Each side of a stacker's lift carriage needs a plate that joins two mast rollers to two fork bars. Heights are from the top of the fork blades, distances from the rollers' vertical line. The rollers have weld-in stubs of 60 mm diameter and 14 mm length, at 60 and 420 mm height. They run outboard, with the middle of their treads 35.5 mm from the plate's face. The bars, 100 mm high, lie with their front faces 90 mm behind the line and must measure 407 mm over both, from 31 to 438 mm. The top 13 mm of the upper bar's front face and the bottom 13 mm of the lower one's are cut away for the forks' hooks, which pass 2 mm behind the plane of these faces. A full load pushes the rollers fore and aft with 13 kN each, in opposite directions. A chain lug, welded on inboard at 85 mm height, lifts with 7 kN. Mast ties pass 70 mm ahead of the line; a proximity switch with 12 mm of assured range has its face 50 mm ahead. 120 plates are made yearly.

The rollers sit almost level with the bars, so, seen from the side, the forces cross the plate nearly straight. Even if all 13 kN had to shear the plate at the lower stub, where the hole leaves 75 mm of width, that is 13,000 N / (75 x 25 mm) = 7 MPa. Sideways bending is the larger load, as the rollers run 35.5 + 12.5 = 48 mm from the middle of the plate. Over the 87 mm of height on which the plate meets each bar, that is 13,000 N x 48 mm / (87 x 25² / 6 mm³) = 69 MPa, a fifth of the 345 MPa at which S355 of this thickness yields. Strength does not set the 25 mm of S355; the stub does. Its 14 mm seat leaves an 11 mm recess behind it for a weld inside the bore.

The outline is laser-cut. Then both 60 mm seats are bored in one set-up, because they decide whether the carriage runs true, and are chamfered on both faces.

At the rear a tongue, 207 mm high, reaches 12 mm between the bars. It sets them at 407 mm over both without a gauge. The front edge stands 45 mm ahead of the roller line, 5 mm from the switch, so the plate's upper front corner trips it with no separate flag.

The part in build123d (millimetres):

```python
"""Carriage cheek. The rollers' line lies at y = 895, and y grows toward the bars; z counts from the top of the fork blades; x = 0 is the middle of the plate."""

from build123d import *

HEAVY = 15
THICK = 25
LEAD_IN = 1  # chamfer of the seats
SIDES = (-1, 1)
OUT = {-1: Rot(0, -90, 0), 1: Rot(0, 90, 0)}
POST_D = 80
FRAME_Y = 715
BULKHEAD_Y = FRAME_Y + POST_D
LEG_Y = BULKHEAD_Y + HEAVY
RAIL_W = 140
RAIL_Y = LEG_Y + HEAVY + RAIL_W / 2
ROLLER_ZS = (60, 420)
ROLLER_STUB = 60
BAR_Y = 985
BAR_H = 100
BAR_LOW = 31
BAR_SPAN = 407
LIP_H = 13
BAR_TOP = BAR_LOW + BAR_SPAN
TONGUE = 12
CUT = Mode.SUBTRACT
STANDING = (Align.CENTER, Align.CENTER, Align.MIN)


def outline(*corners):
    """A polygon; a third number rounds that corner."""
    with BuildSketch() as sketch:
        Polygon(*[c[:2] for c in corners], align=None)
        for c in corners:
            if len(c) > 2:
                fillet(sketch.vertices().sort_by_distance((c[0], c[1], 0))[0], c[2])
    return sketch.sketch


def lead_ins(places, d):
    """Chamfers the mouths of bores, each of which goes down the -z axis of its place."""
    with Locations(*[place * Pos(0, 0, -LEAD_IN) for place in places]):
        Cone(d / 2, d / 2 + LEAD_IN, LEAD_IN, align=STANDING, mode=CUT)


def holes(points, d):
    """Round holes in the sketch that is being drawn."""
    with Locations(*points):
        Circle(d / 2, mode=CUT)


front, low, high = RAIL_Y - 45, ROLLER_ZS[0] - 48, ROLLER_ZS[1] + 48
tongue = [(BAR_Y, BAR_LOW + BAR_H), (BAR_Y + TONGUE, BAR_LOW + BAR_H, 4), (BAR_Y + TONGUE, BAR_TOP - BAR_H, 4), (BAR_Y, BAR_TOP - BAR_H)]
with BuildPart() as cheek:
    with BuildSketch(Plane.YZ):
        add(outline((front, low, 40), (BAR_Y, low, 10), *tongue, (BAR_Y, BAR_TOP - LIP_H), (RAIL_Y + 35, high, 20), (front, high, 8)))  # the last corner trips the mast switches
        holes([(RAIL_Y, z) for z in ROLLER_ZS], ROLLER_STUB)
    extrude(amount=THICK / 2, both=True)
    lead_ins([Pos(s * THICK / 2, RAIL_Y, z) * OUT[s] for s in SIDES for z in ROLLER_ZS], ROLLER_STUB)

result = cheek.part
```
